Two of these stand upright at the nose of a quadcopter and hold a 19 mm wide camera between them by one M2 screw in each side, with their inner faces 20 mm apart. Each stands between a lower deck 3 mm thick and an upper one 2 mm thick, held 35 mm apart by posts, and locates in a 10.2 x 2.2 mm slot in each deck. From the slots' centre at the lower deck's face, the camera's screw lies 11 mm forward and 19.5 mm up; its height should adjust by at least 11 mm in all, and its tilt freely. A 5 mm post stands 16 mm forward, its near side 13 mm from the camera's middle plane. The plate should guard the camera's sides in a crash and must not rattle; 20,000 a year.

A flat plate does all of this, and 20,000 a year pay for a compound die that cuts outline, slot and window in one stroke. The 2.2 mm slots in the decks call for 2 mm sheet; 6061-T6 is stiff enough to shield a camera.

Tabs 10 mm wide enter both decks and end 0.2 mm short of their outer faces, so nothing stands proud. The shoulders are 35.04 mm apart, 0.04 mm more than the posts, so the upper deck clamps them and the plate can't rattle. That holds only with the shoulders kept within 0.02 mm of their size and the posts within 0.01 mm, which leaves at least 0.01 mm of nip and asks for a precision die. Die-cut corners have a 1 mm radius, which would hold the shoulders off the deck, so a small notch beside each tab clears it.

An upright slot, 15 x 2.2 mm, gives the M2 screw 12.8 mm of travel and lets the camera turn about it. The nose reaches 16 mm forward, passing 1 mm inside the post, to cover the camera's side. There is also a low window of 16 x 6 mm.

The part in FreeCAD (millimetres):

```python
"""Camera plate. Flat as it is cut: x runs aft, with the decks' slots centred at x = -77; y is the height over the lower deck."""

import math

import FreeCAD as App
import Part
from FreeCAD import Vector

POST_H = 35
BOTTOM_T = 3
TOP_T = 2
CAMERA_T = 2
CAMERA_NOSE_X, CAMERA_FOOT_X, CAMERA_BACK_X = -93, -89, -64.5  # the nose passes inside the post, and shields the lens
CAMERA_NOSE_Z, CAMERA_NOSE_R = (11, 30), 8  # heights over the deck
CAMERA_NIP = 0.04  # the shoulders stand so much over the posts, and the top plate clamps them
TAB_X = -77
TAB_W = 10
TAB_SUNK = 0.2
TAB_NOTCH, DIE_R = (3.5, 2.2), 1  # beside each tab, so that the shoulders seat clear of the die's radius
CAMERA_WINDOW = (-75.5, 8.5, 16, 6)  # x, height over the deck, length, width
CAMERA_SLOT = (-88, 19.5, 15, 2.2)  # upright: the camera's M2 screws set its height and tilt


def outline(corners):
    """A face through corners (x, y, radius)."""
    points = [Vector(x, y, 0) for x, y, r in corners]
    arcs = []
    for i, (x, y, r) in enumerate(corners):
        p = points[i]
        back = (points[i - 1] - p).normalize()
        ahead = (points[(i + 1) % len(points)] - p).normalize()
        half = back.getAngle(ahead) / 2
        reach = r / math.tan(half)
        middle = p + (back + ahead).normalize() * (r / math.sin(half) - r)
        arcs.append((p + back * reach, middle, p + ahead * reach))
    edges = []
    for i, arc in enumerate(arcs):
        edges.append(Part.LineSegment(arcs[i - 1][2], arc[0]).toShape())
        edges.append(Part.Arc(*arc).toShape())
    return Part.Face(Part.Wire(edges))


def camera_outline():
    """The back and the front edge, each from the lower tab to the upper."""
    high, notch_l, notch_h = POST_H + CAMERA_NIP, *TAB_NOTCH

    def edge(side, shoulder_x, middle):
        x = TAB_X + side * TAB_W / 2
        low = [(x, TAB_SUNK - BOTTOM_T), (x, notch_h), (x + side * notch_l, 0), (shoulder_x, 0)]
        top = [(shoulder_x, high), (x + side * notch_l, high), (x, high - notch_h), (x, POST_H + TOP_T - TAB_SUNK)]
        return [(*c, DIE_R) for c in low] + middle + [(*c, DIE_R) for c in top]

    return edge(1, CAMERA_BACK_X, []) + edge(-1, CAMERA_FOOT_X, [(CAMERA_NOSE_X, z, CAMERA_NOSE_R) for z in CAMERA_NOSE_Z])[::-1]


def slot(x, y, length, width, rotation=0):
    """A face with round ends, centred at (x, y)."""
    r, c = width / 2, (length - width) / 2
    wire = Part.Wire([
        Part.LineSegment(Vector(-c, -r, 0), Vector(c, -r, 0)).toShape(),
        Part.Arc(Vector(c, -r, 0), Vector(c + r, 0, 0), Vector(c, r, 0)).toShape(),
        Part.LineSegment(Vector(c, r, 0), Vector(-c, r, 0)).toShape(),
        Part.Arc(Vector(-c, r, 0), Vector(-c - r, 0, 0), Vector(-c, -r, 0)).toShape(),
    ])
    face = Part.Face(wire)
    face.Placement = App.Placement(Vector(x, y, 0), App.Rotation(Vector(0, 0, 1), rotation))
    return face


up = Vector(0, 0, CAMERA_T)
plate = outline(camera_outline()).extrude(up)
plate = plate.cut(slot(*CAMERA_WINDOW).extrude(up))
plate = plate.cut(slot(*CAMERA_SLOT, rotation=90).extrude(up))

result = plate
Part.show(result)
```
